- Takes 0.1 N m from a clutch disc to a shaft, and works two end switches.
- Datum z = 0: the face that the clutch spring (7.6 mm across, 15 to 18 N) bears on. A retaining ring on the shaft backs the part at z = 7.9.
- Shaft: hexagon, 4 mm across flats; below z = −1 it is round, 4.8 mm across.
- The nylon disc's back is at z = −8.8. Three jaws, radii 4.2 to 5.8 mm and 58.8° wide, reach from it to −2.3, and to −1.2 when it jumps.
- Switch tips, 0.6 mm in radius, rest 5 mm from the axis at z = 2.8 (A) and 6.6 (B). They need 0.6 mm of push.
- In shaft angles both switches lie at −115° at one end of travel, where A is pressed. They pass through 0° to 181°, where B is pressed. Neither is touched in mid-travel. Hard stops end the travel at these same two angles.
- Housing bore: 12.5 mm.
- 200,000 a year.

The switches sweep 296° of the shaft and never pass the other 64°. I put both lobes there, at −119° and 185°, each 4° beyond its end position. A tip is then on the rising flank: it is first touched about 24° before the end, and has its 0.6 mm 10° before the end and 0.78 mm at the end. Lobes 14° beyond the end positions would give the 0.6 mm only at the end itself, with no margin before the hard stops: a switch that sits 0.15 mm too far out would never trip, and the motor would run on against the clutch. With the lobes at 4° such a switch still trips, 3° before the end; the motor's run-on, or a short delay in switching it off, takes up what is left of the travel. The crests reach a radius of 5.8 mm, and each lobe is cut off 12° behind its crest.

The hub is 8 mm across and fills the 7.9 mm between spring and ring. That leaves 1.6 mm of acetal over the hexagon's corners, and the hexagon has 0.1 mm of play.

Three jaws, 6.5 mm long, reach between those of the disc. A flange 1.3 mm thick joins them to the hub and is left open between them. I turn the jaws so that the farther lobe lies over one of these openings. The mould's core can then reach its underside, and the part needs no slide.

CAD program (OpenSCAD, mm):

```openscad
// Limit cam. Keyed to the shaft: the clutch disc turns it by its jaws, the spring bears on its face, and its lobes work the limit switches.

$fn = 96;
eps = 0.01;

PLAY = 0.1;
LIFT = 96;  // the lift's whole travel in degrees; the shaft turns SECTOR / LIFT_PINION times as far

function polar(r, angle) = [r * cos(angle), r * sin(angle)];

LIFT_PINION = 12;
SECTOR = 37;
SECTOR_TEETH = 12;
SECTOR_MESH = -35;
HEX_AF = 4;
SHAFT_D = 4.8;

// the disc's jaws, of the same size, slide between these
JAWS = 3;
JAW_R = [4.2, 5.8];
JAW_LENGTH = 6.5;
JAW_DRAFT = 0.55;

CAM_X = 5;
CAM_HUB_R = 4;
CAM_R = 5.8;
CAM_NOSE_R = 2.5;
CAM_LOBE_T = 2.6;

// switches A and B, at z = LIMIT_X - CAM_X: how far from the shaft's axis their tips rest, and the push they need
LIMIT_X = [7.8, 11.6];
LIMIT_TIP_R = 0.6;
LIMIT_REST = 5;
LIMIT_PRESS = 0.6;

CASE_T = 1.3;

// The turn at which a gear's teeth fall into the gaps of another, along the line between their centres.
function meshed(line, count, other_count, other_turn) =
    line + 180 + 180 / count + (line - other_turn) * other_count / count;

// The angle at the first of two centres, d apart, to the point ra from it and rb from the other.
function meet(ra, d, rb) = acos((ra * ra + d * d - rb * rb) / (2 * ra * d));

SECTOR_TURN = SECTOR_MESH + 180 / SECTOR - (SECTOR_TEETH - 1) * 360 / SECTOR;
SHAFT_TURN = meshed(SECTOR_MESH, LIFT_PINION, SECTOR, SECTOR_TURN);
CAM_LEAD = meet(LIMIT_REST + LIMIT_PRESS + LIMIT_TIP_R, CAM_R - CAM_NOSE_R, CAM_NOSE_R + LIMIT_TIP_R);
CAM_EARLY = 10;  // how far before each end of travel the switch there has the push it needs
CAM_LOBES = [
    CAM_EARLY - SHAFT_TURN - CAM_LEAD,
    LIFT * SECTOR / LIFT_PINION - SHAFT_TURN + CAM_LEAD - CAM_EARLY
];
CAM_OVER = 12;  // how far each lobe goes on past its crest
JAW_TURN = CAM_LOBES[1] - CAM_OVER + 180 / JAWS;  // the farther lobe lies between two jaws, where the mould can reach it

RING_X = 12.9;
length = RING_X - CAM_X;

// A finger down from z = 0; all its sides lean in by the draft.
module finger() {
    half = 90 / JAWS - 0.6;
    lean = JAW_LENGTH * tan(JAW_DRAFT);
    difference() {
        rotate_extrude()
            polygon([
                [JAW_R[0], eps],
                [JAW_R[0], 0],
                [JAW_R[0] + lean, -JAW_LENGTH],
                [JAW_R[1] - lean, -JAW_LENGTH],
                [JAW_R[1], 0],
                [JAW_R[1], eps]
            ]);
        for (side = [0, 1])
            mirror([0, side, 0])
                rotate([-JAW_DRAFT, 0, half])
                    translate([-10, 0, -JAW_LENGTH - 1])
                        cube([20, 10, JAW_LENGTH + 2]);
    }
}

// Fingers round the clutch spring, which carry the torque at a radius of 5.
module jaws() {
    for (k = [0 : JAWS - 1])
        rotate(JAW_TURN + 360 * k / JAWS)
            finger();
}

// The plate that the jaws stand on, open between them; the hub fills its middle.
module jaw_plate() {
    linear_extrude(height = CASE_T)
        difference() {
            circle(JAW_R[1] + 0.05);
            circle(CAM_HUB_R - 1);
            for (k = [0 : JAWS - 1])
                rotate(JAW_TURN + 180 / JAWS + 360 * k / JAWS)
                    polygon([[0, 0], polar(8, -(90 / JAWS - 1)), polar(8, 90 / JAWS - 1)]);
        }
}

// Lobe k: an arc that rises to its switch, cut off behind the crest.
module cam_lobe(k, start, end) {
    back = [-1, 1][k];
    translate([0, 0, start])
        rotate(CAM_LOBES[k])
            linear_extrude(height = end - start)
                difference() {
                    translate([CAM_R - CAM_NOSE_R, 0])
                        circle(CAM_NOSE_R);
                    polygon([[0, 0], polar(12, back * CAM_OVER), polar(12, back * 90)]);
                }
}

difference() {
    union() {
        cylinder(r = CAM_HUB_R, h = length);
        jaws();
        jaw_plate();
        cam_lobe(0, CASE_T, LIMIT_X[0] + CAM_LOBE_T / 2 - CAM_X);
        cam_lobe(1, length - CAM_LOBE_T, length);
    }

    // hexagonal bore
    translate([0, 0, -eps])
        cylinder(r = (HEX_AF + PLAY) / 2 / cos(30), h = length + 2 * eps, $fn = 6);

    // lead-in for the shaft
    translate([0, 0, -eps])
        cylinder(r1 = (SHAFT_D + 0.4) / 2 + eps, r2 = (SHAFT_D + 0.4) / 2 - 0.7, h = 0.7 + eps);
}
```
